- An encoder with its own bearings rides on a motor shaft. This part keeps its case from turning, yet lets it follow the shaft.
- Datum: shaft axis. The motor's end shield offers two posts, 8 across, with M3 threads at (±25.5, 0).
- The encoder has two feet, 7 across, with M3 threads at (0, ±17). They face the posts' plane.
- The shaft's neck, 14 across, turns through the middle. The encoder's hub, 16 across, starts 1 mm behind the posts' plane.
- Run-out and play to follow: 0.06 mm in any direction, at 2,500 r/min, with little load on the encoder's bearings.
- The case must be adjustable by at least 3° either way before it is clamped.
- Four columns, 14 across, stand on a 73 circle at 45° to the posts.
- Quantity: 5,000 a year.

It must be soft sideways and stiff in rotation. A flat frame does both. The feet hang on slender arms along one axis and the wings on slender arms along the other, so each pair bends for one direction of run-out. Turning would have to stretch the arms instead.

The arms are 1 mm wide in 0.4 mm strip. I estimate about 8 N on the encoder for 0.06 mm, to be tested. A ring of 24.5 mm with 3.5 mm diagonal braces ties the four corners, so that only the arms flex. Its 18 mm bore clears the shaft's neck by 2 mm all round, and is wider than the hub behind it by 1 mm all round.

The wings' holes are slots with 3.6 mm between end centres at 25.5 mm radius, which is 4° either way.

Spring steel 301 stands the constant flexing. The part is flat and is pierced and blanked in one stroke. Fillets of 0.5 mm ease the arms' roots.

The part in CadQuery (millimetres):

```python
"""Encoder bracket. A flat spring that holds the encoder against turning and lets it follow the shaft.
The feet hang on slender arms along X, the wings on slender arms along Y; a braced ring ties the four corners. The slots trim the phasing."""

import math
import cadquery as cq

CLEAR = {3: 3.4, 4: 4.5, 8: 8.4}  # ISO 273 clearance holes
WING_PCD = 51
SOCKET_M = 3
FOOT_PCD = 34
FOOT_D = 7
BRACKET_T = 0.4
BRACKET_D = 24.5
BRACKET_BORE = 18
WING_W = 11
WING_L = 7.6
WING_SWING = 8
ARM_W, ARM_X, ARM_ROOT_R, BRACE_W, STEM_W = 1, 20, 0.5, 3.5, 3
WING_POINTS = [(WING_PCD / 2, 0), (-WING_PCD / 2, 0)]
FOOT_POINTS = [(0, FOOT_PCD / 2), (0, -FOOT_PCD / 2)]

width, height = 2 * ARM_X, FOOT_PCD
brace_angle = math.degrees(math.atan2(height, width))

windows = cq.Workplane("XY").rect(width - ARM_W, height - ARM_W).extrude(BRACKET_T)
for way in (1, -1):
    brace = (
        cq.Workplane("XY")
        .transformed(rotate=(0, 0, way * brace_angle))
        .rect(2 * width, BRACE_W)
        .extrude(BRACKET_T)
    )
    windows = windows.cut(brace)

ring = (
    cq.Workplane("XY")
    .transformed(rotate=(0, 0, brace_angle))
    .circle(BRACKET_D / 2)
    .extrude(BRACKET_T)
)
feet = cq.Workplane("XY").pushPoints(FOOT_POINTS).circle(FOOT_D / 2).extrude(BRACKET_T)
wings = cq.Workplane("XY").pushPoints(WING_POINTS).rect(WING_L, WING_W).extrude(BRACKET_T)
stems = (
    cq.Workplane("XY")
    .rarray(WING_PCD / 2 + ARM_X, 1, 2, 1)
    .rect(WING_PCD / 2 - ARM_X, STEM_W)
    .extrude(BRACKET_T)
)

part = (
    cq.Workplane("XY")
    .rect(width + ARM_W, height + ARM_W)
    .extrude(BRACKET_T)
    .cut(windows)
    .union(ring)
    .union(feet)
    .union(wings)
    .union(stems)
    .edges("|Z")
    .fillet(ARM_ROOT_R)
)

slot_travel = math.radians(WING_SWING) * WING_PCD / 2
result = (
    part.faces(">Z")
    .workplane(origin=(0, 0, 0))
    .hole(BRACKET_BORE)
    .pushPoints(FOOT_POINTS)
    .hole(CLEAR[SOCKET_M])
    .pushPoints(WING_POINTS)
    .slot2D(slot_travel + CLEAR[SOCKET_M], CLEAR[SOCKET_M], 90)
    .cutThruAll()
)
```
